Unused ports on a patch panel need closing, with a cover that stays on the jack while a plug is in. The jack's front is 14.5 x 16 mm and goes through a 14.7 x 19.3 mm opening with the cover already on. Measured along the 16 mm side from one end, each edge of the front has a notch from 0.65 to 3.3, cut in to 6.2 from the centreline and undercut to 5.65 from 1.25 to 2.5 mm behind the face; the port runs from 4.8 to 11.6 and is 11.9 wide, followed by slots 6.3 wide to 13.2 and 4.06 wide to 14.8. A fingertip has to open it by at least 135 degrees, clear of the plug, again and again, between -10 and 60 C, and we need 1,000,000 a year.

Repeated bending without a separate pin points to a living hinge, so the cover is one piece of polypropylene, moulded flat. It takes an impact copolymer, because the homopolymer turns brittle near 0 C. The web is 0.25 mm thick and 1.35 mm long, between a strip that stays on the jack and the flap.

The strip has two posts whose claws reach 0.35 mm under the notches' undercuts, with 0.2 mm of play behind the face. A window under each claw lets the mould form it without a slide.

The flap carries a rib shaped like the port's latch slots, 2 mm high. Two tapered beads on it are 0.15 mm tight in the narrow slot and hold the flap shut. The rib stands 0.35 mm back from the slot's end, because it swings in on an arc. A scooped lip 0.75 mm beyond the edge gives the fingertip a hold. The sides keep to the 14.5 mm of the front, so the cover passes the opening.

The part in FreeCAD (millimetres):

```python
"""Dust cover, lying on its outer face; the jack's face is at z = COVER_T, and x runs from the end of the strip."""

import FreeCAD as App
import Part
from FreeCAD import Vector

FIT = 0.1
CLICK = 0.2
NOSE_X, NOSE_Y = 8, 7.25  # keystone face, 16 x 14.5
KEEP_Z = 1.25
PORT_X1 = 3.6
STEP_X, STEP_Y, KEY_X, KEY_Y = 5.2, 3.15, 6.8, 2.03  # RJ45 latch slots, 6.3 and 4.06
COVER_L, COVER_T, HINGE_X0, HINGE_X1, HINGE_T, HINGE_Y = 2 * NOSE_X, 0.8, 3.65, 5, 0.25, 6.6
CLIP_X0, CLIP_X1, CLIP_Y, CLIP_Z = 0.75, 3.2, 6.3, 3.2
CLAW_X0, CLAW_X1, CLAW_Y, CLAW_Z = 1.5, 2.9, 5.85, COVER_T + KEEP_Z + CLICK
RIB_T, RIB_Z, WING_Y, WING_Z, GRIP_L, GRIP_Y = 0.65, 2.8, 4.5, 1.7, 0.75, 4.1
BEAD_R = 0.35
BEAD_TIGHT = 0.15
RIB_CLEAR = 0.35


def block(x0, x1, y0, y1, z0, z1):
    """A block with these limits."""
    return Part.makeBox(x1 - x0, y1 - y0, z1 - z0, Vector(x0, y0, z0))


def prism(axis, start, end, points):
    """An outline in the other two coordinates, drawn out along an axis."""
    length = end - start
    if axis == "x":
        corners, path = [Vector(start, y, z) for y, z in points], Vector(length, 0, 0)
    elif axis == "y":
        corners, path = [Vector(x, start, z) for x, z in points], Vector(0, length, 0)
    else:
        corners, path = [Vector(x, y, start) for x, y in points], Vector(0, 0, length)
    return Part.Face(Part.makePolygon(corners + corners[:1])).extrude(path)


wing, step, key = NOSE_X + PORT_X1 - 0.4, NOSE_X + STEP_X - RIB_CLEAR, NOSE_X + KEY_X - RIB_CLEAR

# Strip, living hinge and flap
cover = prism("y", 0, NOSE_Y, [(0, 0), (COVER_L, 0), (COVER_L, COVER_T), (HINGE_X1 + 0.5, COVER_T), (HINGE_X1, HINGE_T),
                               (HINGE_X0, HINGE_T), (CLIP_X1, COVER_T), (0, COVER_T)])
cover = cover.cut(block(HINGE_X0, HINGE_X1, HINGE_Y, NOSE_Y, 0, COVER_T))

# Clip, with a window under its claw
clip = prism("y", CLIP_Y, NOSE_Y, [(CLIP_X0, COVER_T), (CLIP_X1, COVER_T), (CLIP_X1, CLIP_Z - 0.4), (CLIP_X1 - 0.3, CLIP_Z),
                                   (CLIP_X0 + 0.3, CLIP_Z), (CLIP_X0, CLIP_Z - 0.4)])
claw = prism("x", CLAW_X0, CLAW_X1, [(CLIP_Y, CLAW_Z), (CLAW_Y, CLAW_Z), (CLAW_Y, CLAW_Z + 0.3), (CLIP_Y, CLIP_Z - 0.15)])
window = block(CLAW_X0 - 0.1, CLAW_X1 + 0.1, CLIP_Y - 1, CLIP_Y, 0, COVER_T)
cover = cover.fuse(clip).fuse(claw).cut(window)

# Rib that enters the port's latch slot, falling to two low wings
rib = prism("z", COVER_T, RIB_Z, [(key, 0), (key, KEY_Y - FIT), (step, KEY_Y - FIT), (step, STEP_Y - 0.1), (wing, STEP_Y - 0.2), (wing, WING_Y),
                                  (wing - RIB_T, WING_Y), (wing - RIB_T, STEP_Y - 0.2 - RIB_T), (step - RIB_T, STEP_Y - 0.1 - RIB_T),
                                  (step - RIB_T, KEY_Y - RIB_T), (key - RIB_T, KEY_Y - RIB_T), (key - RIB_T, 0)])
fall = prism("y", 0, NOSE_Y, [(wing - 1, WING_Z), (wing, WING_Z), (step - RIB_T, RIB_Z), (wing - 1, RIB_Z)])
cover = cover.fuse(rib).cut(fall)
rim = []
for edge in cover.Edges:
    c = edge.CenterOfMass
    if abs(c.z - RIB_Z) < 0.01 and c.x > step - 0.01 and (c.y > KEY_Y - 2 * FIT or c.x > key - 0.01):
        rim.append(edge)
cover = cover.makeChamfer(0.2, rim)

# Tapered bead that wedges in the slot and keeps the flap shut
bead = Part.makeCone(BEAD_R, BEAD_R - BEAD_TIGHT, RIB_Z - COVER_T - 0.4,
                     Vector((step + key) / 2, KEY_Y + BEAD_TIGHT - BEAD_R, COVER_T))
cover = cover.fuse(bead)

# Finger lip with its scoop
lip = prism("z", 0, COVER_T, [(COVER_L, 0), (COVER_L + GRIP_L, 0), (COVER_L + GRIP_L, GRIP_Y - 0.8), (COVER_L, GRIP_Y)])
center = Vector(COVER_L + 0.5, 0, COVER_T + 0.9)
outline = [center + Vector(x, y, 0) for x, y in [(0, 0), (1.4, 0), (1.4, GRIP_Y - 1), (0.9, GRIP_Y), (0, GRIP_Y), (0, 0)]]
scoop = Part.Face(Part.makePolygon(outline)).revolve(center, Vector(0, 1, 0), 360)
cover = cover.fuse(lip).cut(scoop)

result = cover.fuse(cover.mirror(Vector(0, 0, 0), Vector(0, 1, 0))).removeSplitter()
Part.show(result)
```
